This plate closes the top of a plasma generator's case, comes off for service, and may carry the whole unit (200 N) when lifted. With x from the case's connector end, y from its centre line and z from mid-height, it rests at z = 84 mm on M5 threads at (77.5, 71), (77.5, -43), (314, 71) and (331, -67), holds a switch plunger down to that level at (112, 55), and meets screw heads 8.5 mm wide and 5 mm high at (208, -76) and (266, 76). It locates 2 mm sheet covers that end at z = 83.65, with outer corners of 4 mm radius: a box at x = 13 and 138, y = ±103.5, and a shell that runs from x = 138 at y = ±95 through (383, 95), (383, -48.8) and (309, -95); it also shelters a 9.5 mm tube that rounds the far end at x = 393, stays below z = 27, and is needed 400 times a year. The case holds 208 V mains, and the plate is earthed through the metal that it is screwed to.

The plate has to locate thin covers, bear on four threads and look clean, so I mill it from 9.5 mm 6061-T6 and powder coat it. The recess and the floors of the screw pockets are masked, so that bare metal earths the plate.

- **Covers:** a recess 1.5 mm deep takes the shell and runs on to x = 21, so that all four threads meet the same floor. A groove 3 mm wide takes the box. Both leave 0.5 mm of play beside the sheet. The floor is at z = 84, so the covers enter by 1.15 mm and the plunger is held at its level.
- **Screws:** 19 mm pockets, 5 mm deep, sink the heads and take plugs. They leave 3 mm of metal under each head.
- **Guides:** blind seats of 9 mm, 5.3 mm deep, slip over the two screw heads and guide the plate on. They leave 2.7 mm, so nothing shows outside.
- **Outline:** 400 x 219 mm reaches 6 mm past the box at each long side and 2 mm past the tube at the far end. A 170 mm radius rounds the nose, and both rims are rounded 2 mm for hands.

CAD program (build123d, mm):

```python
"""Upper side plate. The outer face lies at z = 0."""

from math import radians, tan
from build123d import *

X = Vector(1, 0, 0)
Z = Vector(0, 0, 1)
BOTH = (-1, 1)
CLEAR = {2: 2.4, 3: 3.4, 4: 4.5, 5: 5.5}
LENGTH = 400
HEIGHT = 219
PLATE_T = 9.5
EDGE_R = 2
NOSE_R, NOSE_Y, NOSE_ANGLE, CORNER_R = 170, -41, 52, 3
PLATE_OUTLINE = [(0, -HEIGHT / 2, CORNER_R), (LENGTH - (HEIGHT / 2 + NOSE_Y) / tan(radians(NOSE_ANGLE)), -HEIGHT / 2, NOSE_R),
                 (LENGTH, NOSE_Y, CORNER_R), (LENGTH, HEIGHT / 2, CORNER_R), (0, HEIGHT / 2, CORNER_R)]
FLOOR, RECESS_PLAY = 8, 0.5  # the box stands in a groove, the shell in a recess
PLATE_SCREWS = [(77.5, 71), (77.5, -43), (314, 71), (331, -67)]  # into the four M5 threads
PLUG_D = 19
PLUG_DEPTH = 5
HEAD_SEAT_D, HEAD_SEAT_DEPTH = 9, 5.3  # two screw heads guide the plate on
SHEET = 2
BEND_R = 2
PANEL_X, STEP_X, FACET_X, END_X, FACET_ANGLE = 13, 138, 309, 383, 32
CONTROL_Y, COVER_Y = 103.5, 95
LIP_Y = 80
OUTLET_X, LEG_PITCH, PORT_OFFSET = 198.5, 77, 9.5
INLET_X = OUTLET_X + LEG_PITCH
FRONT_BAR = OUTLET_X + PORT_OFFSET
REAR_BAR = INLET_X - PORT_OFFSET
BAR_W = 12.7
BARS = {-1: FRONT_BAR, 1: REAR_BAR}
FACET_Y = (END_X - FACET_X) * tan(radians(FACET_ANGLE)) - COVER_Y
CONTROL_FOLD = [(STEP_X, LIP_Y), (STEP_X, CONTROL_Y), (PANEL_X, CONTROL_Y), (PANEL_X, -CONTROL_Y), (STEP_X, -CONTROL_Y), (STEP_X, -LIP_Y)]
FACETED_FOLD = [(FRONT_BAR + BAR_W / 2, -LIP_Y), (FRONT_BAR + BAR_W / 2, -COVER_Y), (FACET_X, -COVER_Y), (END_X, FACET_Y),
                (END_X, COVER_Y), (REAR_BAR + BAR_W / 2, COVER_Y), (REAR_BAR + BAR_W / 2, LIP_Y)]
GROOVE_OUTLINE = [(*p, BEND_R + SHEET) for p in CONTROL_FOLD[1:5]]
RECESS_OUTLINE = [(*p, BEND_R + SHEET) for p in FACETED_FOLD[2:5] + [(PANEL_X + CONTROL_Y - COVER_Y, -s * COVER_Y) for s in BOTH]]
BAR_SCREW_Y = -76
HEAD_SEATS = [(x, -s * BAR_SCREW_Y) for s, x in BARS.items()]


def at(points, way=Z, lift=0):
    """A place at each point, lifted along the way that its z axis points."""
    return [Plane(Vector(p) + way * lift, x_dir=Z if way.X else X, z_dir=way).location for p in points]


def disc(d, z0, z1, mode=Mode.ADD):
    with Locations((0, 0, (z0 + z1) / 2)):
        Cylinder(d / 2, abs(z1 - z0), mode=mode)


def prism(section, z0, z1, mode=Mode.ADD):
    extrude(Pos(0, 0, z0) * section, z1 - z0, dir=Z, mode=mode)


def drill(places, d, depth):
    with Locations(places):
        disc(d, -depth, 0, Mode.SUBTRACT)


def rounded(corners, grow=0):
    """An outline from corners (x, y, radius)."""
    with BuildSketch() as s:
        Polygon(*[c[:2] for c in corners], align=None)
        for x, y, r in corners:
            if r:
                fillet(s.vertices().sort_by_distance((x, y, 0))[0], r)
        if grow:
            offset(amount=grow)
    return s.sketch


with BuildPart() as p:
    prism(rounded(PLATE_OUTLINE), -PLATE_T, 0)
    fillet(p.edges().filter_by(Plane.XY), EDGE_R)
    prism(rounded(RECESS_OUTLINE, RECESS_PLAY), -PLATE_T, -FLOOR, Mode.SUBTRACT)
    prism(rounded(GROOVE_OUTLINE, RECESS_PLAY) - rounded(GROOVE_OUTLINE, -SHEET - RECESS_PLAY), -PLATE_T, -FLOOR, Mode.SUBTRACT)
    drill(at(PLATE_SCREWS), PLUG_D, PLUG_DEPTH)
    drill(at(PLATE_SCREWS), CLEAR[5], FLOOR)
    drill(at(HEAD_SEATS, -Z, FLOOR), HEAD_SEAT_D, HEAD_SEAT_DEPTH)

result = p.part
```
